The grinding head's motor has a cover that is open at the rear; this part closes it. Measure x and y from the spindle's axis (y toward the back) and z from the top of the head's guide plate, which lies at y 120 to 150.

The side covers end at y 80, with outer faces at x −160 and x +128, from z 7 to z 300. A flat top plate lies on at z 300 and will be cut to your outline. Inside stands the motor jacket, 212 mm in diameter, with a 250 mm foot flange. Cables and hoses about 10 mm thick cross behind it.

The cover rides with the head, 275 mm up and 95 mm down. On the way it passes a fixed bearing boss whose front is at y 157, and an air cylinder of 68 mm diameter at x −203, y 131. The surroundings are clean, with occasional damp. Make 24 a year.

The space between motor and bearing boss decides this cover. Its rear face lies at y 152, 5 mm clear of the boss as the head travels. Inside, 44 mm remain behind the 212 mm jacket for the cables and hoses to cross, and 25 mm behind the foot flange.

It is one strip of 2 mm DC01 sheet, laser-cut and given four bends, so the back needs no seams of its own. It is welded to the side covers and powder-coated with them.

Each flank carries on straight from its side cover for 18 mm, to y 98, and then slopes in to the rear face. On the left the slope widens the gap to the air cylinder: a square corner would pass it at 9 mm, the sloping one at about 20 mm.

The sheet is 293 mm high. It starts 7 mm above the guide plate and ends under the top plate.

CAD program (FreeCAD, mm):

```python
"""Head cover back.

x and y count from the spindle's axis, but z from the floor: the guide plate's top lies at z 1550.
"""

import math
import FreeCAD as App
import Part
from FreeCAD import Vector

LEFT = Vector(-1, 0, 0)
SHEET = 2
UPPER_COVER = [(-160, 80), (-160, -85), (-100, -145), (72, -145), (128, -72), (128, 80)]
COVER_SEAM = 1556
COVER_TOP = 1852


def bend(before, corner, after, radii):
    """The start, middle and end of a bend's arc at each radius, the first radius being tangent to the outline."""
    back, ahead = (before - corner).normalize(), (after - corner).normalize()
    half = back.getAngle(ahead) / 2
    middle = (back + ahead).normalize()
    centre = corner + middle * (radii[0] / math.sin(half))
    setback = radii[0] / math.tan(half)
    ways = [
        (corner + back * setback - centre).normalize(),
        middle * -1,
        (corner + ahead * setback - centre).normalize(),
    ]
    return [[centre + way * r for way in ways] for r in radii]


def side(start, arcs, end):
    """One side of the sheet's section: straight lines joined by the arcs of the bends."""
    edges, at = [], start
    for a, b, c in arcs:
        edges += [Part.LineSegment(at, a).toShape(), Part.Arc(a, b, c).toShape()]
        at = c
    return edges + [Part.LineSegment(at, end).toShape()]


def upper_cover_back():
    (left, y), (right, _) = UPPER_COVER[0], UPPER_COVER[-1]
    return [(right, y), (right, y + 18), (right - 45, 152), (left + 45, 152), (left, y + 18), (left, y)]


bottom, top = COVER_SEAM + 1, COVER_TOP - SHEET
outline = [Vector(x, y, bottom) for x, y in upper_cover_back()]

# Sheet metal inside the outline, with an inside bend radius of SHEET
bends = [bend(a, b, c, (2 * SHEET, SHEET)) for a, b, c in zip(outline, outline[1:], outline[2:])]
start, end = outline[0], outline[-1]
inner_start, inner_end = start + LEFT * SHEET, end - LEFT * SHEET

edges = side(start, [outer for outer, inner in bends], end)
edges.append(Part.LineSegment(end, inner_end).toShape())
edges += side(inner_end, [inner[::-1] for outer, inner in reversed(bends)], inner_start)
edges.append(Part.LineSegment(inner_start, start).toShape())

section = Part.Face(Part.Wire(edges))
result = section.extrude(Vector(0, 0, top - bottom))
Part.show(result)
```
